This plate is the top of a ceiling-hung robot with three arms at 120°. It joins three motor brackets to three mounting bosses. Measure u outward along each arm and v square to it, from the centre; v is positive on the anticlockwise side of the arm, seen from above.

- Boss spigots: 24 mm, at (242, 47).
- Parts below have tabs 16 x 8 mm, 6 high: bracket at (187, 45) and (358, 45), along u; gusset at (218, 105), along v; rib at (211.5, -12), turned 30°.
- Centre unit, from above: 89 mm flange, 3 mm sunk; 50 mm passage; four M5 on a 61 mm circle, one of them 20° anticlockwise from an arm, seen from above.
- Cable hole of 10 mm at (132, 121); M6 for a clip at (111, -111).
- Each arm, 50 mm wide on v = 0, swings up through the plate's plane beyond u = 330.
- Load: 60 kg robot, 15 kg payload at 1 g, 230 N m from each arm.
- Hosed down. 200 a year.

The plate is hosed and welded to its neighbours, so I use 304 stainless, laser-cut from 8 mm sheet. The 6 mm tabs then end 2 mm below the top face, which leaves a pocket for a plug weld.

Slots have 0.2 mm of play on each side and a small round relief in each corner, so square tabs seat fully. The boss holes are 24.4 mm. Each boss stands almost directly over its bracket, so the load doesn't cross open plate.

The outline has three lobes that reach u = 380 over the brackets. Beside each arm it is cut back to u = 274 or less, and the lobe's edge lies at v = 34, which leaves 9 mm beside the arm. The whole plate fits a circle of 782 mm.

The centre recess is milled 3 mm deep and leaves 5 mm of thread for the M5 screws.

CAD program (CadQuery, mm):

```python
"""Base plate."""

from math import atan2, cos, degrees, hypot, radians, sin
import cadquery as cq

LEG_ANGLES = (90, 210, 330)
PLATE_T = 8
NOTCH_U, LOBE_U, LOBE_V, LOBE_CORNER_V = 274, 380, 34, 101
NOTCH_RADIUS, TIP_RADIUS, LOBE_RADIUS = 4, 4, 35
CENTRE_D, RECESS_D, RECESS_DEPTH, CENTRE_PCD, CENTRE_CLOCK = 50, 89, 3, 61, 20
CABLE_HOLE_D, CABLE_HOLE_AT = 10, (132, 121)
CLIP_HOLE_AT = (111, -111)  # M6, for a cable clip
TAB_L = 16
TAB_PLAY = 0.2
RELIEF_D = 2
BOSS_AT = (242, 47)
BOSS_SPIGOT_D = 24
BRACKET_V = 41
BRACKET_TABS_U = (187, 358)
GUSSET_U = 218
GUSSET_TAB_V = 105
RIB_CORNER = (234, 1)
RIB_ANGLE = 30
RIB_TAB = 26


def polar(r, angle):
    return r * cos(radians(angle)), r * sin(radians(angle))


def tab_slot():
    """A slot for a tab, with a relief in each corner."""
    length, width = TAB_L + 2 * TAB_PLAY, PLATE_T + 2 * TAB_PLAY
    return (
        cq.Workplane("XY")
        .rect(length, width)
        .extrude(PLATE_T)
        .rarray(length - RELIEF_D / 2, width - RELIEF_D / 2, 2, 2)
        .circle(RELIEF_D / 2)
        .extrude(PLATE_T)
    )


def in_legs(u, v):
    """That place in each of the three legs."""
    return [polar(hypot(u, v), leg + degrees(atan2(v, u))) for leg in LEG_ANGLES]


def plate_blank():
    edge_v = NOTCH_U * sin(radians(120)) + LOBE_V * cos(radians(120))
    lobe = [(NOTCH_U, LOBE_V, NOTCH_RADIUS), (LOBE_U, LOBE_V, TIP_RADIUS), (LOBE_U, LOBE_CORNER_V, LOBE_RADIUS),
            (LOBE_U + LOBE_CORNER_V - edge_v, edge_v, LOBE_RADIUS)]
    points = [in_legs(u, v)[k] for k in range(3) for u, v, _ in lobe]
    blank = cq.Workplane("XY").polyline(points).close().extrude(PLATE_T)
    for u, v, radius in lobe:
        for x, y in in_legs(u, v):
            corner = cq.selectors.NearestToPointSelector((x, y, PLATE_T / 2))
            blank = blank.edges(corner).fillet(radius)

    along = polar(RIB_TAB, RIB_ANGLE)
    slots = [*[(u, BRACKET_V + PLATE_T / 2, 0) for u in BRACKET_TABS_U], (GUSSET_U, GUSSET_TAB_V, 90),
             (RIB_CORNER[0] - along[0], RIB_CORNER[1] - along[1], RIB_ANGLE)]
    for u, v, turn in slots:
        slot = tab_slot().rotate((0, 0, 0), (0, 0, 1), turn).translate((u, v, 0))
        for leg in LEG_ANGLES:
            blank = blank.cut(slot.rotate((0, 0, 0), (0, 0, 1), leg))
    return blank


result = (
    plate_blank()
    .faces(">Z")
    .workplane(origin=(0, 0, 0))
    .cboreHole(CENTRE_D, RECESS_D, RECESS_DEPTH)
    .pushPoints(in_legs(*CABLE_HOLE_AT))
    .hole(CABLE_HOLE_D)
    .pushPoints(in_legs(*BOSS_AT))
    .hole(BOSS_SPIGOT_D + 2 * TAB_PLAY)
    .polarArray(CENTRE_PCD / 2, CENTRE_CLOCK, 360, 4)  # M5, for the fourth axis of other versions
    .hole(5)
    .pushPoints(in_legs(*CLIP_HOLE_AT))
    .hole(6)
)
```
